Please design the plain sheet for a servo motor's stator. The stator is twelve equal teeth, each stacked 36.5 mm long, wound by itself and then closed to a ring. One motor takes 804 of these, besides 72 end sheets, so 80.4 million a year.

All sizes are about the motor's axis. With retaining adhesive on it, the closed ring is shrunk into an aluminium bore of 35 mm (+0.016 / 0), whose thin wall allows 0.04 mm of interference at most. Inside turns a magnet rotor, 20 mm in diameter, with eight poles and up to 5000 rpm. The air gap is to be 0.3 mm, and the field in it averages about 0.8 T over a tooth.

Each tooth carries 55 turns of wire, 0.35 mm over its enamel, on a film 0.125 mm thick. The teeth must find their places by themselves as the ring closes.

At 80 million a year only a progressive carbide die makes sense. M400-50A, 0.5 mm thick, keeps eddy losses moderate at 5000 rpm, where eight poles give 333 Hz.

The tooth is 2.8 mm wide. It gathers the flux of a 5.4 mm pitch, so it works at 0.8 x 5.4 / 2.8 = 1.5 T. Its half of each slot is 4.5 mm deep and has 9.8 mm² of area; 55 turns take 55 x 0.35² = 6.7 mm², which leaves room for film and winding.

The shoe's face lies on a 20.6 mm bore, for the 0.3 mm gap, and neighbouring shoes stand 1.4 mm apart. The outside is 35.04 mm in diameter, tolerance minus 0.02, so the interference never passes 0.04. At the other limits it is only 35.02 - 35.016 = 0.004, which the aluminium outgrows when some 10 °C warmer; from there the retaining adhesive holds the ring.

Where two yokes meet, one side has a V and the other its matching notch, 0.3 mm deep, so the teeth nest as they close. Slot corners have 0.25 mm radii, which the film follows. There are no holes to narrow the tooth.

The part in FreeCAD (millimetres):

```python
"""Stator lamination. One tooth on +x with its shoe and its share of the yoke."""

import math
import FreeCAD as App
import Part
from FreeCAD import Vector

STATOR_BORE = 35
SLOTS = 12
SHEET_T = 0.5
SHRINK_FIT = 0.04  # 100 MPa in the frame's wall at the most
STATOR_ID = 20.6
TOOTH_W = 2.8
SHOE_BACK = 11.1
SLOT_MOUTH = 1.4
SLOT_BACK = 15.6
SLOT_R = 0.25
JOINT_V = 1.1  # degrees: the V by which each tooth's yoke nests in the next


def tan(degrees):
    return math.tan(math.radians(degrees))


def polar(r, degrees):
    return r * math.cos(math.radians(degrees)), r * math.sin(math.radians(degrees))


PITCH = 360 / SLOTS


def slot_side(x, off=0.0):
    """Beside the tooth that lies on +x: the point at x that stands `off` the slot's middle."""
    return x, x * tan(PITCH / 2) - off / polar(1, PITCH / 2)[0]


rim, back, half = (STATOR_BORE + SHRINK_FIT) / 2, math.hypot(*slot_side(SLOT_BACK)), PITCH / 2
tip = polar(STATOR_ID / 2, half - math.degrees(math.asin(SLOT_MOUTH / STATOR_ID)))
flank = [tip, slot_side(SHOE_BACK, SLOT_MOUTH / 2), (SHOE_BACK, TOOTH_W / 2), (SLOT_BACK, TOOTH_W / 2)]

edges = []
for side in (1, -1):
    points = [(x, side * y) for x, y in flank]
    points += [polar(back, side * half), polar((back + rim) / 2, side * half + JOINT_V), polar(rim, side * half)]
    edges += Part.makePolygon([Vector(x, y, 0) for x, y in points]).Edges
for start, middle, end in (
    (polar(rim, half), (rim, 0), polar(rim, -half)),
    (tip, (STATOR_ID / 2, 0), (tip[0], -tip[1])),
):
    edges.append(Part.Arc(Vector(*start, 0), Vector(*middle, 0), Vector(*end, 0)).toShape())
outline = Part.Face(Part.Wire(Part.sortEdges(edges)[0]))
lamination = outline.extrude(Vector(0, 0, SHEET_T))

# the upright edges of the tooth and its shoe
corners = [
    e for e in lamination.Edges
    if abs(e.CenterOfMass.z - SHEET_T / 2) < 1e-4 and abs(e.CenterOfMass.y) < TOOTH_W
]
lamination = lamination.makeFillet(SLOT_R, corners)

result = lamination
Part.show(result)
```
